Four posts carry a lift table's deck when it is closed. At each corner we need a piece that takes the post's push into the deck's underframe, not into the thin deck sheet alone. That is 1200 a year, and one part number is wanted.

Take the post's axis as datum. The post's top ends 10 mm below the deck sheet. A frame tube runs lengthwise, its near face 45 from the axis toward the table's side. A second tube runs crosswise. Its near face is 54 from the axis at the table's left end, toward the left, and 35 at the right end, toward the right. Front and rear corners are mirror images.

The post tops are up to 38 square and press with up to 5.1 kN. A lifting eye's M10 shank passes along the axis.

A flat plate fills the 10 mm between deck and post, so its thickness is settled. I laser-cut it from S235 and weld it to the tubes.

To serve all four corners, the plate reaches both crosswise distances at once: 54 mm from the axis one way and 35 the other, 89 in all. At a left corner its long end meets the tube, at a right corner its short end does. Turned over, it suits the opposite side, so no mirrored part is needed.

Across, it runs from 45 mm, where it meets the lengthwise tube, to 25 beyond the axis. That makes it 70 wide and covers the 38 mm post top with 6 mm to spare. The load thus reaches two tubes at right angles.

A 16 mm hole gives the M10 shank 3 mm of play all round. The corners are cut off by 6 mm. The blank is tumbled, then coated with the platform.

The part in OpenSCAD (millimetres):

```openscad
// Rest pad. Leads a post's load into a corner of the underframe. The eye bolt's hole is on the z axis, and placed so that one plate suits all four corners.

$fn = 96;

SIDES = [-1, 1];  // left, right
POST_Y = 210;
LEFT_POST_X = -873;
RIGHT_POST_X = 899;
DECK_L = 2200;
DECK_T = 4;
DECK_X = -122;
FRAME_TUBE = [40, 60, 3];  // wide, high, wall
STRINGER = [40, 40, 4];
STRINGER_Y = 275;
CROSS_TUBE_X = -947;
PAD_W = 70;
PAD_T = 10;
PAD_CORNER = 6;
EYE_HOLE = 16;  // clear in deck and pad: the eye bolts clamp the deck to the posts for slinging, and are taken out before use
END_TUBE_X = [for (s = SIDES) DECK_X + s * (DECK_L / 2 - DECK_T - FRAME_TUBE[0] / 2)];
MIDDLE_RIB_L = 2 * STRINGER_Y - STRINGER[0];
PAD_ENDS = [CROSS_TUBE_X + FRAME_TUBE[0] / 2 - LEFT_POST_X, END_TUBE_X[1] - FRAME_TUBE[0] / 2 - RIGHT_POST_X];  // from its hole
eps = 0.01;

module chamfered_rectangle(l, w, c) {
    hull() {
        translate([c, 0]) square([l - 2 * c, w]);
        translate([0, c]) square([l, w - 2 * c]);
    }
}

module pad() {
    difference() {
        translate([PAD_ENDS[0], MIDDLE_RIB_L / 2 - POST_Y - PAD_W, -PAD_T / 2])
            linear_extrude(height = PAD_T)
                chamfered_rectangle(PAD_ENDS[1] - PAD_ENDS[0], PAD_W, PAD_CORNER);
        cylinder(h = PAD_T + 2 * eps, d = EYE_HOLE, center = true);
    }
}

pad();
```
